**Background:** A thumb lever reaches into the sealed valve chamber of a pipette controller. We need 50,000 seals a year for the gap round it.

All distances are ahead of the lever's pivot.

- The lever swings ±9°. It has a groove 5.4 mm across from 15.8 to 17 mm, and a smooth 6.4 mm land from 13.6 to 15.8 mm.
- The chamber's mouth is a 21.8 mm bore from 26 to 28.5 mm. A retainer ring, 19.3 mm outside, enters it to 27.3 mm and tapers on to 26.7 mm.
- Behind the mouth the chamber narrows from 20 mm across at 26 mm to 13.6 mm at 12.5 mm.
- The seal stays tight at 10 kPa throughout the swing, and must not creep along the lever.
- It adds at most 1.5 N at the thumb, at 44.5 mm.
- It meets water and ethanol, and is taken out for rinsing.

At the groove the lever moves 17 × tan 9° = 2.7 mm sideways, too far for a plain ring to follow. So both ends of this seal stay fast, and only a thin cone between them flexes.

The cone is 0.57 mm thick and about 11 mm long on the slant. A flat disc between the same two ends would have only about 6 mm in which to bend. In silicone of 40 Shore A, I estimate that it adds 0.8 N at the thumb, to be tested.

The sleeve's 5.5 mm bore stretches by 16% on the land and seals there, while a bead in the groove stops it from creeping. The rim is 1.5 mm thick. The retainer ring leaves it (21.8 − 19.3) / 2 = 1.25 mm, a squeeze of 17%.

It is moulded in one piece over a core. The mould parts on the rim's free front face, so no flash crosses either sealing band.

CAD program (CadQuery, mm):

```python
"""Boot. The origin lies on the lever's centre line, 17 mm ahead of its pivot, and -Y points ahead."""

import cadquery as cq

BOOT_Y, BOOT_T, BOOT_R, CHAMBER_R = -9, 1.5, 10.9, 10
SHANK_R = 3.2
SHANK_Y = 3.4
GROOVE_R, GROOVE_Y, GROOVE_END = 2.7, 0, 1.2  # for the boot's bead

# A thin cone of 40 Shore A seals the lever's entry: its rim is squeezed radially by 17%, its sleeve stretched by 16%
rim, face, bead, bore, sleeve = BOOT_R + 0.1, BOOT_Y - 2.2, GROOVE_R - 0.3, SHANK_R - 0.45, SHANK_R + 0.75
boot = (
    cq.Workplane("XY")
    .polyline([(rim - BOOT_T, face), (rim, face), (rim, BOOT_Y), (CHAMBER_R - 0.2, BOOT_Y), (sleeve, GROOVE_Y + 0.6),
               (sleeve, SHANK_Y - 0.2), (bore, SHANK_Y - 0.2), (bore, GROOVE_END), (bead, GROOVE_END), (bead, GROOVE_Y),
               (sleeve - 0.3, GROOVE_Y), (rim - BOOT_T, BOOT_Y - 0.6)])
    .close()
    .revolve(360, (0, 0, 0), (0, 1, 0))
)

result = boot
```
